Where a concrete hose enters a spraying nozzle from below, it must not fold over at its metal end. The hose is 100 mm thick and may not bend below 500 mm radius; its end sleeve is 110 mm across, has a 120 mm flange at its top, which must pass the guard too, and reaches about 130 mm below the nozzle's carrier plate, at whose flat underside the guard begins. From there the hose should run straight for at least 200 mm and then lean 8° toward a drive motor. That motor is 100 mm square, stands with its axis 165 mm from the hose's and ends 326 mm below the plate. It stays still while the plate, with nozzle and guard, rocks 4° every way about a joint on the motor's axis, 80 mm above the plate's underside. A ring of the guard's bore, 160 mm across and 12 mm thick, is welded to the guard's lower end, and the hose leaves over it. The hose can drag sideways with 590 N. Splashes set on everything; 25 a year.

A smooth tube round the hose supports it on every side, whichever way the nozzle turns. I take mild steel tube, 133 x 4 mm. Its 125 mm bore leaves 7.5 mm round the sleeve, 12.5 mm round the hose and 2.5 mm round the flange, so the hose can be drawn through.

The tube follows two legs of 300 and 470 mm with one 8° bend between them. The bend's radius is 600 mm, gentler than the hose's limit, and a tube bender makes it in one pass, over a mandrel that keeps the bore round for the flange. The bend begins 258 mm down, so at the motor's lower end the tube has moved only some 4 mm toward it. That leaves 165 − 66.5 − 50 − 4 = 44 mm at rest. Rocking takes up to 406 mm × sin 4° = 28 mm of this, so 16 mm stay free, and must be kept clear of set splashes. Dragged at the far end, the tube sees 590 N × 0.78 m = 460 Nm on 50.8 cm³, or 9 MPa. The wall is chosen for knocks and welding, and paint finishes it.

The part in FreeCAD (millimetres):

```python
"""Kink guard."""

import math
import FreeCAD as App
import Part
from FreeCAD import Vector


def sin(degrees):
    return math.sin(math.radians(degrees))


def cos(degrees):
    return math.cos(math.radians(degrees))


GUARD_TUBE = (133, 4)
GUARD_R = 600
GUARD_BEND = 8
GUARD_PATH = [(0, 0, 0), (0, 0, -300), (470 * sin(GUARD_BEND), 0, -300 - 470 * cos(GUARD_BEND))]


def disc(d, bore=0):
    face = Part.Face(Part.Wire(Part.makeCircle(d / 2)))
    if bore:
        face = face.cut(Part.Face(Part.Wire(Part.makeCircle(bore / 2)))).Faces[0]
    return face


def tube_section(d, wall):
    return disc(d, d - 2 * wall)


def bent(path, radius, section):
    """Tube or bar along straights between the corners of the path."""
    start, corner, end = (Vector(*p) for p in path)
    first, second = corner - start, end - corner
    angle = first.getAngle(second)
    setback = radius * math.tan(angle / 2)
    run_in = first.Length - setback
    run_out = second.Length - setback
    first.normalize()
    second.normalize()
    axis = first.cross(second)
    axis.normalize()

    # the section stands square to the first straight, at its start
    bend_start = start + first * run_in
    centre = bend_start + axis.cross(first) * radius
    bend_section = section.translated(first * run_in)
    end_section = bend_section.rotated(centre, axis, math.degrees(angle))

    straight_in = section.extrude(first * run_in)
    bend = bend_section.revolve(centre, axis, math.degrees(angle))
    straight_out = end_section.extrude(second * run_out)
    return straight_in.multiFuse([bend, straight_out]).removeSplitter()


result = bent(GUARD_PATH, GUARD_R, tube_section(*GUARD_TUBE))
Part.show(result)
```
